A belt housing on a robot's elbow needs sealing to IP54 under its flat 3 mm cover.

The housing's rim follows a line wrapped round two circles: radius 66 at the origin and radius 39 at x 119.6. The rim is 8 mm wide, measured inward, and the cover overhangs the line by 1 mm. Six M4 screws stand 4.3 mm inside the line, at (−61.7, 0), (0, ±61.7), (83.6, ±44) and (154.3, 0). They are tightened to full torque, and the joint must not creep loose afterwards. The belt and pulleys stay at least 20 mm inside the line. Expect oil mist and coolant splashes, and dealers who open the cover to check the belt. Yearly need: 3,000.

Full screw torque rules out soft rubber, which would squeeze out and let the screws go slack. I use hard, fibre-filled nitrile sheet, 1 mm as cut and about 0.8 when clamped. It stands oil, and a steel-rule die cuts it in one stroke.

The shape is a closed band along the rim, 10.4 mm wide, centred on the screws. That leaves 3.1 mm of sheet on both sides of each 4.2 mm hole, enough to handle without tearing. Only what lies on the rim seals: 2.2 mm outside the hole and 1.6 mm inside it. That is narrow, but it lies close to the screw, where the pressure is highest. The weak spots are midway between screws, which stand 86 to 97 mm apart along the rim: there the 3 mm cover presses least on the hard sheet, and nothing yet shows that dust and splashes stay out. A housing closed with this gasket must pass the IP54 dust and splash tests before the die is ordered; if it leaks there, housing, cover and gasket need one more screw in each gap. The outer edge comes 0.9 mm beyond the housing's line, just under the cover's overhang. The inner edge reaches 1.5 mm past the rim into the room, well clear of the belt. Keeping the band even all round means no notches or ears to catch when the cover is lifted.

CAD program (FreeCAD, mm):

```python
"""Belt gasket."""

import math
import FreeCAD as App
import Part
from FreeCAD import Vector

GASKET_FREE = 1
GASKET_WEB = 3.1


def polar(r, angle, x=0, y=0):
    return x + r * math.cos(math.radians(angle)), y + r * math.sin(math.radians(angle))


BELT_PITCH = 5
MOTOR_TEETH = 16
DRIVEN_TEETH = dict(roll=28, bend=28, twist=16)
BELT_TEETH = dict(roll=70, bend=112, twist=142)
ROLL_CASE_R = 66
ROLL_CASE_END = 39


def outline(circles, grow=0.0):
    """The counter-clockwise line that wraps circles (x, y, r) like a belt."""
    circles = [(Vector(x, y, 0), r + grow) for x, y, r in circles]
    normals = []
    for (a, ra), (b, rb) in zip(circles, circles[1:] + circles[:1]):
        normals.append(math.degrees(math.atan2((b - a).y, (b - a).x) - math.acos((ra - rb) / (b - a).Length)))
    edges = []
    for k, (centre, r) in enumerate(circles):
        start, end = normals[k - 1], normals[k]
        sweep = (end - start) % 360
        after, r_after = circles[(k + 1) % len(circles)]
        edges.append(Part.Arc(*(centre + Vector(*polar(r, start + sweep * t)) for t in (0, 0.5, 1))).toShape())
        edges.append(Part.LineSegment(centre + Vector(*polar(r, end)), after + Vector(*polar(r_after, end))).toShape())
    return Part.Wire(edges)


def prism(circles, height, grow=0.0):
    return Part.Face(outline(circles, grow)).extrude(Vector(0, 0, height))


def rim(circles, inset, near):
    """The points of an outline's rim, that far inside its edge, nearest to those given."""
    line = outline(circles, -inset)
    points = [line.distToShape(Part.Vertex(x, y, 0))[1][0][0] for x, y in near]
    return [(round(p.x, 2), round(p.y, 2)) for p in points]


def pitch_radius(teeth):
    return teeth * BELT_PITCH / (2 * math.pi)


def belt_span(axis):
    """The distance between two pulleys that the belt's length gives."""
    r1, r2, span = pitch_radius(DRIVEN_TEETH[axis]), pitch_radius(MOTOR_TEETH), 100
    for _ in range(8):
        lean = math.asin((r1 - r2) / span)
        span = (BELT_TEETH[axis] * BELT_PITCH - r1 * (math.pi + 2 * lean) - r2 * (math.pi - 2 * lean)) / (2 * math.cos(lean))
    return span


ROLL_CASE_EDGE = [(0, 0, ROLL_CASE_R), (belt_span("roll"), 0, ROLL_CASE_END)]
RIM_SCREW_INSET = 4.3


def roll_cover_screws():
    return rim(ROLL_CASE_EDGE, RIM_SCREW_INSET, [(-70, 0), (0, 70), (0, -70), (85, 50), (85, -50), (170, 0)])


def pierced(shape, points, d, t):
    return shape.cut([Part.makeCylinder(d / 2, t, Vector(x, y, 0)) for x, y in points])


def gasket(edge, screws, m, inset):
    """A band along an edge, wide enough for its screws, which stand that far inside the edge."""
    half = m / 2 + 0.1 + GASKET_WEB
    band = prism(edge, GASKET_FREE, grow=half - inset)
    band = band.cut(prism(edge, GASKET_FREE, grow=-half - inset))
    return pierced(band, screws, m + 0.2, GASKET_FREE)


result = gasket(ROLL_CASE_EDGE, roll_cover_screws(), 4, RIM_SCREW_INSET)
Part.show(result)
```
